Turning this part moves an actuator's nut. Datum: front face of its bearing, forward positive; mm.

- Thrust 1,000 N both ways, 3 kN in a jam; torque 0.9 N m at 210 rpm. It must not turn back under load.
- Bearing: bore 8, from −11 to 0. A housing lip with a bore of 12.8 surrounds the part from 0.5 to 2.5.
- Driving gear: bore 8.1 with flats 6.5 apart, from −25.3 to −11, then a 1.6 washer and a thin M6 nut.
- Plastic nut, 30 long, Tr10x2: its rear end travels from 2.5 to 56.5. Its thread begins 5 in, behind a recess 12.6 across.
- Front: a guide ring with a bore of 7.1, from 86.5 to 90.5, free to turn, kept on by an M4 screw and washer.
- The shop cannot roll threads. Greased for life; 20,000 a year.

A lead of 2 mm on a 9 mm pitch diameter gives 4.0 degrees, so thread friction above 0.07 holds the load. The part is turned from C45 bar. Since the thread must be cut, it is polished afterwards to spare the plastic nut.

A collar 12 across and 4 long takes the push on the bearing's inner ring. It passes through the housing's lip and enters the nut's recess at the rear stop. A relief 7.3 across and 3 long lets the threading tool run out. In a jam it sees 3,000 / 42 mm² = 72 MPa from the thrust and 35 MPa of shear from the torque, which triples to 2.7 N m: together √(72² + 3 × 35²) = 94 MPa.

A pull goes through the M6 tail: 3,000 / 20 = 150 MPa, the highest stress in the part. The 8 mm journal has two flats 6.4 apart, which drive without a key.

The tip is a 7 mm seat, 0.25 longer than the guide ring, so the tightened washer leaves the ring free.

The model, in CadQuery:

```python
"""Lead screw. z runs forward along its axis; the brief's datum, the bearing's front face, lies at z = 13.5 (SHOULDER_Z)."""

import math
import cadquery as cq

STROKE, OVERRUN = 50, 2  # the switches trip and brake the motor 0.3 before each end; the hard stops lie beyond
BEARING_W = 11
BEARING_Z = 2.5
SHOULDER_Z = BEARING_Z + BEARING_W
BOSS_Z = 16
OUTPUT_Z = -11.8
END_PLAY = 0.25
SCREW_D = 10
LEAD = 2
SCREW_ROOT = 7.5
SCREW_CHAMFER = 0.7
JOURNAL_D, FLATS, FLATS_Z, TAIL_D, TAIL_Z = 8, 6.4, BEARING_Z + 0.5, 6, -17.5
SCREW_COLLAR_D, SCREW_COLLAR_Z, RELIEF_D, RELIEF_W = 12, BOSS_Z + 1.5, 7.3, 3
NUT_Z = BOSS_Z + OVERRUN
NUT_L = 30
GUIDE_L = 4
TIP_D = 7
TIP_TAP = 9
GUIDE_Z = NUT_Z + NUT_L + STROKE + OVERRUN
TAIL_NECK_Z, THREAD_Z, TIP_Z = OUTPUT_Z + 0.5, SCREW_COLLAR_Z + RELIEF_W, GUIDE_Z + GUIDE_L + END_PLAY


def turned(*profile):
    """Revolves (diameter, z) points about z."""
    return cq.Workplane("XZ").polyline([(d / 2, z) for d, z in profile]).close().revolve(360, (0, 0, 0), (0, 1, 0))


def thread_turns(inner, outer, width, start, count):
    """Turns of a right-hand 30 degree thread form; its width is taken at the pitch diameter, and grows outward if positive."""
    half = lambda d: abs(width + (d - SCREW_D + LEAD / 2) * math.tan(math.radians(15))) / 2
    turn = (
        cq.Workplane("XZ")
        .polyline([(inner / 2, -half(inner)), (outer / 2, -half(outer)), (outer / 2, half(outer)), (inner / 2, half(inner))])
        .close()
        .sweep(cq.Workplane(obj=cq.Wire.makeHelix(LEAD, LEAD, inner / 2)), isFrenet=True)
        .solids()
        .val()
    )
    return cq.Workplane().newObject([turn.moved(cq.Location((0, 0, start + k * LEAD))) for k in range(count)])


screw = (
    cq.Workplane("XY", origin=(0, 0, THREAD_Z))
    .circle(SCREW_D / 2)
    .extrude(GUIDE_Z - THREAD_Z)
    .faces(">Z")
    .edges()
    .chamfer(SCREW_CHAMFER)
)
screw = screw.cut(
    thread_turns(SCREW_ROOT, SCREW_D + 0.4, LEAD / 2, THREAD_Z - LEAD / 2, round((GUIDE_Z - THREAD_Z) / LEAD) + 2),
    tol=1e-3,
)
screw = screw.union(
    turned((0, TAIL_Z), (TAIL_D - 1.4, TAIL_Z), (TAIL_D, TAIL_Z + 0.7), (TAIL_D, TAIL_NECK_Z),
           (JOURNAL_D - 0.6, TAIL_NECK_Z), (JOURNAL_D, TAIL_NECK_Z + 0.3), (JOURNAL_D, SHOULDER_Z),
           (SCREW_COLLAR_D, SHOULDER_Z), (SCREW_COLLAR_D, SCREW_COLLAR_Z), (RELIEF_D, SCREW_COLLAR_Z), (RELIEF_D, THREAD_Z), (0, THREAD_Z))
)
screw = screw.union(cq.Workplane("XY", origin=(0, 0, GUIDE_Z)).circle(TIP_D / 2).extrude(TIP_Z - GUIDE_Z))
screw = screw.cut(cq.Workplane("XY", origin=(0, 0, TIP_Z)).circle(4 / 2).extrude(-TIP_TAP))
screw = screw.cut(
    cq.Workplane("XY", origin=(0, 0, TAIL_NECK_Z))
    .pushPoints([(0, FLATS / 2 + 1), (0, -FLATS / 2 - 1)])
    .box(JOURNAL_D, 2, FLATS_Z - TAIL_NECK_Z, centered=(True, True, False))
)

result = screw
```
